One sheet of a servo motor's stator core.

- The sheets make a stack of 80.5 mm; 1,150,000 a year.
- Datum: the shaft axis.
- Outside: an aluminium housing, bored 49 H7, into which the bonded stack is shrunk. A film of heat-curing epoxy between them holds the stack when the motor is hot and the aluminium has grown more than the steel.
- Inside: a magnet rotor 26 mm across with six poles, each sending about 0.57 mWb through the stack. It turns at up to 9,000 rpm, so the field alternates at 450 Hz.
- Winding: 18 coil sides, one every 20°, each of 28 wires 0.6 mm thick in a 0.2 mm liner. They are drawn in from the bore.
- All sheets must line up when stacked.
- The whole stack passes on 4 N m at peak.

At 450 Hz the core needs thin, low-loss sheet: M270-35A, 0.35 mm thick. More than a million a year come from a progressive die.

- The 27 mm bore leaves an air gap of 0.5 mm.
- Eighteen parallel-sided teeth, 2.4 mm wide, stand between the slots. Three teeth carry one pole: 0.57 mWb / (3 × 2.4 × 80.5 mm²) is 0.98 T on average, so about 1.5 T at the crest.
- The ring behind the slots is 3.6 mm deep and carries half a pole's flux, about 1 T.
- Each slot has some 24 mm² for 7.9 mm² of copper, with liner, enamel and air. Its floor corners have a 1.2 mm radius.
- Slot mouths of 1.6 mm let the 0.6 mm wires through.
- The outside is drawn at 49.08 mm for the shrink fit.
- A round notch in the edge clocks the sheets. It lies behind a tooth, where the ring is not already cut by a slot.

The model, in FreeCAD:

```python
"""Lamination."""

import math

import FreeCAD as App
import Part
from FreeCAD import Vector

STATOR_BORE = 49
SHEET = 0.35
SHRINK_FIT, NOTCH_D, NOTCH_ANGLE = 0.08, 2, 50
AIR_BORE, SLOTS, TOOTH, SLOT_MOUTH = 27, 18, 2.4, 1.6
SLOT_TOP, SLOT_FLOOR, SLOT_R = 14.4, 20.9, 1.2
SLOT_PITCH = 360 / SLOTS


def on_circle(radius, angle):
    return radius * math.cos(math.radians(angle)), radius * math.sin(math.radians(angle))


def lean(depth, angle):
    return depth * math.tan(math.radians(angle))


def slot_half_width(x):
    return lean(x, SLOT_PITCH / 2) - TOOTH / 2 / math.cos(math.radians(SLOT_PITCH / 2))


def make_slot(top, floor):
    """A slot between two parallel-sided teeth, on the +x axis; its corners are round where it reaches the floor."""
    narrow, wide = slot_half_width(top), slot_half_width(floor)
    outline = Part.makePolygon([
        Vector(top, -narrow, 0),
        Vector(floor, -wide, 0),
        Vector(floor, wide, 0),
        Vector(top, narrow, 0),
        Vector(top, -narrow, 0),
    ])
    slot = Part.Face(outline).extrude(Vector(0, 0, SHEET))
    corners = [
        e for e in slot.Edges
        if e.CenterOfMass.x > floor - 0.001 and abs(e.CenterOfMass.z - SHEET / 2) < 0.001
    ]
    return slot.makeFillet(SLOT_R, corners)


axis = Vector(0, 0, 1)

lamination = Part.makeCylinder((STATOR_BORE + SHRINK_FIT) / 2, SHEET)
lamination.rotate(Vector(0, 0, 0), axis, NOTCH_ANGLE)  # puts the seam of the rim in the notch
lamination = lamination.cut(Part.makeCylinder(AIR_BORE / 2, SHEET))

slot = make_slot(SLOT_TOP, SLOT_FLOOR)
mouth = Part.makeBox(3, SLOT_MOUTH, SHEET, Vector(SLOT_TOP - 3 / 2, -SLOT_MOUTH / 2, 0))
slot = slot.fuse(mouth).removeSplitter()
lamination = lamination.cut([slot.rotated(Vector(0, 0, 0), axis, i * SLOT_PITCH) for i in range(SLOTS)])

# clocks the sheets in the stacking fixture
notch = Part.makeCylinder(NOTCH_D / 2, SHEET, Vector(*on_circle(STATOR_BORE / 2, NOTCH_ANGLE), 0))
lamination = lamination.cut(notch)

result = lamination
Part.show(result)
```
